- Carries a fixture plate, 630 × 280 × 8 mm, over a slotted table while a robot sands the wood on it.
- Datum: the plate's centre, projected onto the table; x runs along the plate's length, y across it, with the front at −y.
- The plate's underside lies 40 mm above the table. Its M5 screws come down at x ±50 with y 70, −10 and −90, and at x ±37 with y −126.
- Table bolts: M8 at x ±40, y ±120. They must be tightened with the plate in place.
- A 3 mm cover closes the front and must end flush with the plate's edge at y −140. Its two M3 screws lie at x ±57, 13 mm above the table.
- Load: 150 N downward, up to 514 mm from the centre along x.
- Dusty workshop, frequent moves; 500 a year.

A length of box tube does the whole job: a flat top for the plate, a flat foot for the table and open ends for a spanner. It is 6063-T6, 120 × 40 mm with 6 mm walls, sawn to 277 mm so that the 3 mm cover fits under the plate's front edge.

The bolts sit 17 and 20 mm inside the ends, with at least 26 mm of height for head and spanner. The plate can therefore stay on.

At worst, 150 N acts 454 mm beyond the tube's edge and tips it with 68 N m. The far pair of bolts, 100 mm from that edge, holds this with about 340 N each.

The eight M5 threads run through the full 6 mm wall. The cover's M3 threads lie in the middle of the side walls. All holes are drilled in a jig, then the block is tumbled and anodised.

The part in CadQuery (millimetres):

```python
"""Fixture block. A length of box tube under the fixture plate"""

import math
import cadquery as cq

FIXTURE_W = 280
FIXTURE_SCREWS = ((50, 70), (50, -10), (50, -90), (37, -126))
BLOCK_W, BLOCK_H, BLOCK_WALL, BLOCK_COVER_T, BLOCK_COVER_Z = 120, 40, 6, 3, 13
TABLE_BOLT_PITCH = (80, 240)  # for M8 bolts in the table's slots, which a spanner reaches through the block's ends
PITCH = {2: 0.4, 2.5: 0.45, 3: 0.5, 4: 0.7, 5: 0.8, 6: 1, 8: 1.25, 20: 1.5}
CLEARANCE = {2: 2.4, 2.5: 2.9, 3: 3.4, 4: 4.5, 5: 5.5, 6: 6.6, 8: 9, 10: 11}
DRILL_POINT = 140


def tapped_hole(m, depth):
    """What one blind tapped hole takes out of the metal, from its mouth at the origin along +Y.

    A blind thread runs two pitches past the depth that its screw takes.
    """
    pitch = PITCH[m]
    thread_depth = depth + 2 * pitch
    drill_depth = thread_depth + 2 * pitch  # The full diameter of the drill reaches this deep.
    drill_r = (m - pitch) / 2
    point = drill_r / math.tan(math.radians(DRILL_POINT / 2))
    return (
        cq.Workplane("XY")
        .polyline([
            (0, 0),
            (m / 2, 0),
            (m / 2, thread_depth),
            (drill_r, thread_depth),
            (drill_r, drill_depth),
            (0, drill_depth + point),
        ])
        .close()
        .revolve(360, (0, 0), (0, 1))
    )


BLOCK_FRONT = BLOCK_COVER_T - FIXTURE_W / 2

# box tube
block = (
    cq.Workplane("XZ", origin=(0, BLOCK_FRONT, BLOCK_H / 2))
    .rect(BLOCK_W, BLOCK_H)
    .rect(BLOCK_W - 2 * BLOCK_WALL, BLOCK_H - 2 * BLOCK_WALL)
    .extrude(BLOCK_FRONT - FIXTURE_W / 2)
)

# screws
block = (
    block.copyWorkplane(cq.Workplane("XY", origin=(0, 0, BLOCK_H)))
    .pushPoints([(side * x, y) for x, y in FIXTURE_SCREWS for side in (-1, 1)])
    .circle(5 / 2)
    .cutBlind(-BLOCK_WALL)
)

# cover screws
for side in (1, -1):
    block = block.cut(
        tapped_hole(3, 5).translate((side * (BLOCK_W - BLOCK_WALL) / 2, BLOCK_FRONT, BLOCK_COVER_Z))
    )

# table bolts
block = (
    block.copyWorkplane(cq.Workplane("XY"))
    .rarray(*TABLE_BOLT_PITCH, 2, 2)
    .circle(CLEARANCE[8] / 2)
    .cutBlind(BLOCK_WALL)
)

result = block
```
